The turning table of a welding positioner carries the welding current, up to 350 A. We want a solid place on its rim that a current clamp can grip from the side.

The rim is a steel ring, 976 mm in outside diameter and 70 mm high, with a wall of only 5 mm. It stands between two steel discs of 1,000 mm diameter, which overhang it by 12 mm. Datum is the rim's outer face at mid-height. The clamp's jaws close along the rim's circumference and open to 35 mm.

The place must conduct well, and take the clamp without denting the rim. Spatter and heat. One on each table, 60 a year.

A block welded to the rim keeps the clamp off the 5 mm wall. It must conduct and weld well, so it is S235 like any plain weldment, and it stays bare with a film of oil. Paint would insulate it.

It is 26 mm wide, which the 35 mm jaws take easily. The height is 60 mm, so 5 mm stay free above and below for the seams. I cut it from 12 mm plate. Its face then comes about level with the edges of the two discs, and it doesn't catch on anything as the table turns.

Through the 60 x 12 mm side that a jaw bears on, 350 A is about 0.5 A/mm², which won't warm it noticeably. The outline is laser-cut with 3 mm corners.

The part in OpenSCAD (millimetres):

```openscad
// Rim lug, drawn lying on its back: the origin is the brief's datum, y runs up the rim and z points out from it.

$fn = 96;

RIM_LUG = [26, 60, 12];
corner_r = 3;

module oblong(w, h, r) {
    offset(r) square([w - 2 * r, h - 2 * r], center = true);
}

linear_extrude(RIM_LUG[2]) oblong(RIM_LUG[0], RIM_LUG[1], corner_r);
```
